A 550 kg truck battery stands on rollers and is changed by rolling it out sideways. This part closes that side, so that the battery can't roll out while driving.

- Datum: the top of the battery floor, a 10 mm steel plate, and the battery's side face.
- The battery's steel case is 326 long on this side; its underside is 17 above the floor.
- The floor goes on for 71 outside the battery.
- Load: half the battery's weight sideways in a bump, 2.7 kN.
- One person must be able to open it in a minute with a hand tool and put it back without adjusting anything.
- Battery acid may drip on it.
- Quantity: 200 a year.

A hinged flap or a latch would add parts that rust and jam. A loose bar with two screws does the same job, and batteries aren't changed so often that two screws matter.

The bar is 40 mm square S235, sawn to 250 mm and powder-coated. The battery's underside is 17 mm up, so a 40 mm bar overlaps its case by 23 mm. It lies 1 mm from the case, which leaves the battery almost no run-up.

Two 11 mm holes, 30 mm from the ends, take M10 × 50 screws straight down into threads in the floor, using its full 10 mm. The battery pushes about 28 mm above the floor, with 77 N m at 2.7 kN. The screws stand 20 mm from the bar's outer edge, so each holds about 1.9 kN, little for an M10.

CAD program (CadQuery, mm):

```python
"""Battery gate, drawn in its place on the truck: the top of the battery floor lies at z = 245, the battery's side face at x = 435."""

import cadquery as cq

CLEAR = {3: 3.4, 4: 4.5, 5: 5.5, 6: 6.6, 8: 9, 10: 11, 12: 13.5, 16: 17.5}
DECK_Z = (235, 245)
BATTERY_X = (-420, 435)
STOP_Y = (1030, 1280)
GATE_SIZE = 40
GATE_X = BATTERY_X[1] + 1 + GATE_SIZE / 2
GATE_HOLES = [(GATE_X, STOP_Y[0] + 30), (GATE_X, STOP_Y[1] - 30)]


def make_battery_gate():
    return (
        cq.Workplane("XY", origin=(0, 0, DECK_Z[1]))
        .center(GATE_X, sum(STOP_Y) / 2)
        .rect(GATE_SIZE, STOP_Y[1] - STOP_Y[0])
        .extrude(GATE_SIZE)
        .faces(">Z")
        .workplane(origin=(0, 0, 0))
        .pushPoints(GATE_HOLES)
        .hole(CLEAR[10])
    )


result = make_battery_gate()
```
